In our laser welding head this part holds the focusing lens, and below it a drawer with the protective glass. Datum: the beam, x to the front, z up from the part's underside.

Above is the head's body, with a 24 mm beam hole and four M4 threads at x ±10, y ±21. Below, a flat collar closes the underside; the screws come up through it. The lens is 30 × 8 mm, with an O-ring of 2.5 mm cord on top that the body should press to 2 mm. The beam needs 22 mm.

The drawer enters from the front: 33.6 mm wide, 14.8 mm high, its rear end at x −17. A seal on its top stands 0.3 mm too high when free and must not be scraped off on the way in. Two screws hold the drawer, at y ±21, z 8. With the drawer shut, dust must not reach the lens. 200 a year.

Lens and glass get separate seats, so the drawer leaves the lens undisturbed. I mill a block of 6061-T6, 48 × 50 mm and 34 mm high. The lens seat is sunk 10 mm from above, and the drawer's slot is cut 15 mm deep from below. Through the 9 mm between them, the 22 mm beam hole bares the lens when the drawer is out.

The seat's 10 mm are the lens's 8 plus the O-ring pressed to 2. The slot is 34 mm wide, for 0.2 mm of play on each side of the drawer. It is milled from the open underside, which the collar later closes.

A chamfer mill cuts a 30° ramp round the slot's mouth, 2 mm long. It rises 1.15 mm, more than the seal's 0.3 mm, and so presses the seal down as the drawer slides in. Four 4.5 mm holes pass the long screws, and two M3 threads in the front hold the drawer.

The model, in FreeCAD:

```python
"""Window housing."""

import math
import FreeCAD as App
import Part
from FreeCAD import Vector

LEAD_IN = 0.5  # chamfer at seats and spigots
PITCH = {3: 0.5, 4: 0.7, 5: 0.8, 6: 1, 8: 1.25, 10: 1.5, 12: 1.75, 16: 2}
CORE_HOLE = {3: 2.5, 4: 3.3, 5: 4.2, 6: 5, 8: 6.8, 10: 8.5, 12: 10.2, 16: 14}
CLEAR = {3: 3.4, 4: 4.5, 5: 5.5, 6: 6.6, 8: 9, 10: 11}


def grid(xs, ys):
    return [(x, y) for x in xs for y in ys]


def frame(x0, x1, y0, y1, r, z=0):
    """A rectangle with rounded corners, as a wire at height z."""
    arcs = []
    for x, y, start in ((x1 - r, y0 + r, 270), (x1 - r, y1 - r, 0),
                        (x0 + r, y1 - r, 90), (x0 + r, y0 + r, 180)):
        angles = [math.radians(start + a) for a in (0, 45, 90)]
        arcs.append([Vector(x + r * math.cos(a), y + r * math.sin(a), z) for a in angles])
    edges = []
    for i, arc in enumerate(arcs):
        edges.append(Part.LineSegment(arcs[i - 1][2], arc[0]).toShape())
        edges.append(Part.Arc(*arc).toShape())
    return Part.Wire(edges)


def drilled(at, d, depth, way):
    return [Part.makeCylinder(d / 2, depth, at, way)]


def tapped(at, m, depth, way):
    core, deep = CORE_HOLE[m] / 2, depth + 2 * PITCH[m]
    return [Part.makeCylinder(m / 2, depth, at, way),
            Part.makeCylinder(core, deep, at, way),
            Part.makeCone(core, 0, 0.6 * core, at + way * deep, way)]


def bored(at, d, depth, way):
    """A round seat."""
    return [Part.makeCylinder(d / 2, depth, at, way),
            Part.makeCone(d / 2 + LEAD_IN, d / 2, LEAD_IN, at, way)]


HEAD_HALF, HEAD_DEEP, HEAD_LOW = 25, 24, 206
HEAD_STACK = grid((-10, 10), (-21, 21))
WINDOW_LOW, WINDOW_SLOT, WINDOW_HALF, WINDOW_BACK = 172, 15, 17, -18
WINDOW_LENS, WINDOW_LENS_H, WINDOW_CLEAR = 30, 10, 22
WINDOW_SCREW_Y, WINDOW_SCREW_Z = 21, 8
RAMP_LONG, RAMP_ANGLE, RAMP_CORNER = 2, 30, 1
HOUSING_H = HEAD_LOW - WINDOW_LOW

UP, DOWN, BACK = Vector(0, 0, 1), Vector(0, 0, -1), Vector(-1, 0, 0)

housing = Part.Face(frame(-HEAD_DEEP, HEAD_DEEP, -HEAD_HALF, HEAD_HALF, 2)).extrude(UP * HOUSING_H)

# lens seat
cuts = bored(Vector(0, 0, HOUSING_H), WINDOW_LENS, WINDOW_LENS_H, DOWN)

# stack holes
for x, y in HEAD_STACK:
    cuts += drilled(Vector(x, y, HOUSING_H), CLEAR[4], HOUSING_H + 1, DOWN)

# drawer slot
slot = frame(WINDOW_BACK, HEAD_DEEP + 8, -WINDOW_HALF, WINDOW_HALF, 5)
cuts.append(Part.Face(slot).extrude(UP * WINDOW_SLOT))

# beam way
cuts += bored(Vector(0, 0, WINDOW_SLOT), WINDOW_CLEAR, HOUSING_H - WINDOW_LENS_H - WINDOW_SLOT + 1, UP)

# drawer threads
for y in (-WINDOW_SCREW_Y, WINDOW_SCREW_Y):
    cuts += tapped(Vector(HEAD_DEEP, y, WINDOW_SCREW_Z), 3, 7, BACK)

# ramp at the mouth of the slot, widening towards the front
ramp_h = RAMP_LONG + 1
flare = ramp_h * math.tan(math.radians(RAMP_ANGLE))
ramp = Part.makeLoft([
    frame(-WINDOW_HALF, WINDOW_HALF, -5, WINDOW_SLOT, RAMP_CORNER),
    frame(-WINDOW_HALF - flare, WINDOW_HALF + flare, -5 - flare, WINDOW_SLOT + flare, RAMP_CORNER + flare, ramp_h),
], True, True)
# x, y, z of the profile become y, z, x of the housing
ramp.Placement = App.Placement(Vector(HEAD_DEEP - RAMP_LONG, 0, 0), App.Rotation(Vector(1, 1, 1), 120))
cuts.append(ramp)

for tool in cuts:
    housing = housing.cut(tool)

result = housing.removeSplitter()
Part.show(result)
```
